A toy tank rolls along its tracks on four small wheels, and this is the hub of each. It turns freely on a 2 mm steel rod at up to 180 rpm, unlubricated, between a spacer 6.5 mm across whose face lies 4.8 inboard of the wheel's middle plane and a soft collar 4.5 across at 5.1 outboard. It carries a stretchy tyre 9.4 wide with a bore of 23.4 and, round the middle of that bore, a groove 0.5 deep that narrows from 2 to 1 mm. With a hand leaning on the tank, the wheel carries 26 N. The outer face is in full view. We need 80,000 a year in a dry, dusty classroom setting.

The hub is both bearing and rim, so it is one injection moulding in ABS. A bore of 2.2 runs through its full 9.5 mm length. Under 26 N the pressure is only about 1.5 MPa on the rod, which a plain dry bore bears at this speed. The length also keeps the wheel from wobbling. The ends leave 0.2 mm to the spacer and to the collar.

The rim is 24 across, 0.6 more than the tyre's bore, and a bead 0.5 high fills the tyre's groove and holds it sideways. The mould parts at the bead, its largest diameter, so both sides draw with 1° of draft.

Behind the face the hub is a cup with a 1 mm rim wall and a boss 4.8 across. The face is 2.6 thick, with six spokes 1.9 wide between windows and six small holes round the middle. Only this face is coated, so the rest stays the colour of the plastic.

CAD program (FreeCAD, mm):

```python
"""Road hub."""

import math
import FreeCAD as App
import Part
from FreeCAD import Vector

PLY = 3
HULL_W = 80
SIDE_OUT = HULL_W / 2 + PLY
TRACK_Y = 60  # middle plane of road wheels and track
RUN_BORE = 2.2
END_PLAY = 0.2
LEAD_IN = 0.3
SPACER_L = 12
DRAFT = 1
SLOPE = math.tan(math.radians(DRAFT))
HUB_IN_Y = SIDE_OUT + SPACER_L + 2 * END_PLAY
RIM_WALL = 1
AXLE_BOSS_D = 4.8
ROAD_RIM_R, ROAD_FACE_Z, ROAD_FACE_T = 12, 4.9, 2.6
ROAD_BEAD_H, ROAD_BEAD_W = 0.5, 2
ROAD_SPOKES, ROAD_SPOKE_W, ROAD_WINDOW_IN, ROAD_WINDOW_OUT, ROAD_WINDOW_R = 6, 1.9, 4.8, 10.4, 0.9
ROAD_DOT_D, ROAD_DOT_AT = 1, 3.5


def turned(points):
    """A solid of revolution about z from (r, z) corners."""
    corners = [Vector(r, 0, z) for r, z in points]
    profile = Part.Face(Part.makePolygon(corners + corners[:1]))
    return profile.revolve(Vector(0, 0, 0), Vector(0, 0, 1), 360)


def boss(r, root, tip):
    """A drafted round boss, r at its tip."""
    return turned([(0, root), (r + abs(tip - root) * SLOPE, root), (r, tip), (0, tip)])


def bore(d, z0, z1, lead=LEAD_IN):
    """A through bore with a lead-in at both mouths."""
    r = d / 2
    return turned([(0, z0), (r + lead, z0), (r, z0 + lead), (r, z1 - lead), (r + lead, z1), (0, z1)])


ROAD_WEB_Z = ROAD_FACE_Z - ROAD_FACE_T

back, inside, bead = HUB_IN_Y - TRACK_Y, ROAD_RIM_R - RIM_WALL, ROAD_BEAD_W / 2
lean = (ROAD_FACE_Z - bead) * SLOPE

base = Vector(0, 0, ROAD_WEB_Z)
ring = Part.makeCylinder(ROAD_WINDOW_OUT, ROAD_FACE_T, base).cut(
    Part.makeCylinder(ROAD_WINDOW_IN, ROAD_FACE_T, base))
spoke = Part.makeBox(ROAD_RIM_R, ROAD_SPOKE_W, ROAD_FACE_T + 2, Vector(0, -ROAD_SPOKE_W / 2, ROAD_WEB_Z - 1))
spokes = [spoke.rotated(Vector(0, 0, 0), Vector(0, 0, 1), i * 360 / ROAD_SPOKES) for i in range(ROAD_SPOKES)]
windows = []
for window in ring.cut(spokes).Solids:
    # the four upright corners
    corners = [e for e in window.Edges if e.BoundBox.ZLength > ROAD_FACE_T / 2]
    windows.append(window.makeFillet(ROAD_WINDOW_R, corners))

dots = []
for i in range(ROAD_SPOKES):
    angle = math.radians((180 + i * 360) / ROAD_SPOKES)
    center = Vector(ROAD_DOT_AT * math.cos(angle), ROAD_DOT_AT * math.sin(angle), ROAD_WEB_Z)
    dots.append(Part.makeCylinder(ROAD_DOT_D / 2, ROAD_FACE_T, center))

part = turned([(0, ROAD_WEB_Z), (inside - (ROAD_WEB_Z - back) * SLOPE, ROAD_WEB_Z), (inside, back), (ROAD_RIM_R - lean, back),
               (ROAD_RIM_R, -bead), (ROAD_RIM_R + ROAD_BEAD_H, -bead / 2), (ROAD_RIM_R + ROAD_BEAD_H, bead / 2), (ROAD_RIM_R, bead),
               (ROAD_RIM_R - lean, ROAD_FACE_Z), (0, ROAD_FACE_Z)])
part = part.fuse(boss(AXLE_BOSS_D / 2, ROAD_WEB_Z, back)).removeSplitter()
part = part.cut(windows + dots)
part = part.cut(bore(RUN_BORE, back, ROAD_FACE_Z))

result = part
Part.show(result)
```
